Between a height slide's fixed steel cover and the moving plate in front of it is a 2.5 mm gap, through which cutting dust could reach the rails. Measured from the saddle's centre, the plate is 100 mm wide and runs from 95 below to 138 above. The saddle, 88.4 × 48 mm, joins it through a window of 90 × 92 mm in the cover. It moves 15 mm each way in work and up to 22 against its buffers. Two sunk M5 screws in the plate's back, 20 to each side and 58 below, must stay within a key's reach. This part closes the gap at every height with little drag; 300 a year.

Felt suits a rubbing dust seal: it gives, holds fine particles and needs no exact gap. At 3 mm thick it is squeezed 0.5 in the 2.5 mm gap, so it touches all round but drags little.

It travels with the plate, to which it is glued, and so must cover the window from any position. That takes 46 + 22 = 68 mm above and below the middle. The piece is 156 mm high and reaches 78, which leaves 10 mm in contact even with the buffers squeezed. It is as wide as the plate, 100 mm, and rubs on 5 mm of cover at each side.

The opening for the saddle is 88.8 × 48.4, 0.2 mm clear all round. Two 10 mm holes free the M5 heads; the plate behind closes them. Laser cutting needs no tool.

CAD program (build123d, mm):

```python
"""Slide wiper. Y (across) and Z (up) start at the saddle's centre; X runs forward, and its zero lies 80 behind the plate's back."""

import math
from typing import NamedTuple
from build123d import *

COUNTERBORE = {3: 6.5, 4: 8, 5: 10, 6: 11, 8: 15, 10: 18, 12: 20}
BEND_K = 0.38
SADDLE_HALVES = (44.2, 24)
WIPER_SIZE = (100, 156, 3)
HEAD_PLATE_REAR = 80
PLANES = {"X": Plane.YZ, "Y": Plane.XZ, "Z": Plane.XY}
CENTRE = (0, 0)


def plane(axis, at):
    """The plane across an axis; its sketch coordinates are (y, z), (x, z) or (x, y)."""
    return PLANES[axis].offset(-at if axis == "Y" else at)


def grid(us, vs):
    return [(u, v) for u in us for v in vs]


def box_about(centre, size):
    return (centre[0] - size[0] / 2, centre[1] - size[1] / 2, centre[0] + size[0] / 2, centre[1] + size[1] / 2)


def outline(points, radius=0):
    """A polygon; radius rounds all its corners, or each by its own."""
    radii = radius if isinstance(radius, (list, tuple)) else [radius] * len(points)
    area = sum(a[0] * b[1] - a[1] * b[0] for a, b in zip(points, [*points[1:], points[0]]))
    with BuildSketch() as sketch:
        Polygon(*(points if area > 0 else points[::-1]), align=None)
        for point, r in zip(points, radii):
            if r:
                fillet(sketch.vertices().sort_by_distance(point)[0], r)
    return sketch.sketch


def oblong(box, radius=0):
    u0, v0, u1, v1 = box
    return outline([(u0, v0), (u1, v0), (u1, v1), (u0, v1)], radius)


class Sheet(NamedTuple):
    """A laser-cut blank with its bends, outermost first; place is where the blank's underside lies in the piece."""

    blank: Sketch
    thick: float
    place: Plane
    bends: tuple = ()

    def fold(self):
        with BuildPart(mode=Mode.PRIVATE) as flat:
            extrude(self.blank, amount=self.thick, dir=(0, 0, 1))
        body = flat.part
        for bend in self.bends:
            along = (Vector(bend.end) - Vector(bend.start)).normalized()
            across, used = Vector(0, 0, 1).cross(along), allowance(bend.angle, self.thick)
            start, end = (Plane(Vector(bend.start) + across * s * used / 2, z_dir=across) for s in (-1, 1))
            hinge = Axis(start.origin + Vector(0, 0, 2 * self.thick if bend.angle > 0 else -self.thick), along if bend.angle > 0 else -along)
            stays, flap = body.split(start, Keep.BOTTOM), body.split(end, Keep.TOP)
            knee = Solid.revolve(stays.faces().filter_by(start).sort_by(Axis(start.origin, across))[-1], abs(bend.angle), hinge)
            body = stays.fuse(knee, flap.translate(across * -used).rotate(hinge, abs(bend.angle))).clean()
        add(self.place * body)


def allowance(angle, thick):
    """Length of a bend whose inner radius is one thickness."""
    return math.radians(abs(angle)) * thick * (1 + BEND_K)


def pierced(shape, *holes):
    """A blank less round holes (d, points) and other cut-outs."""
    with BuildSketch() as sketch:
        add(shape)
        for hole in holes:
            if isinstance(hole, tuple):
                with Locations(*hole[1]):
                    Circle(hole[0] / 2, mode=Mode.SUBTRACT)
            else:
                add(hole, mode=Mode.SUBTRACT)
    return sketch.sketch


HEAD_POINTS = grid((-20, 20), (-58, 8))


def slide_wiper():
    """Felt on the head plate's back; squeezed 0.5, it rubs on the cover all round the window over the whole stroke."""
    round_saddle = oblong(box_about(CENTRE, [2 * half + 0.4 for half in SADDLE_HALVES]), 1)
    over_screws = [(y, z) for y, z in HEAD_POINTS if abs(z) > SADDLE_HALVES[1]]
    return Sheet(pierced(oblong(box_about(CENTRE, WIPER_SIZE[:2]), 3), round_saddle, (COUNTERBORE[5], over_screws)), WIPER_SIZE[2], plane("X", HEAD_PLATE_REAR - WIPER_SIZE[2]))


with BuildPart() as wiper:
    slide_wiper().fold()

result = wiper.part
```
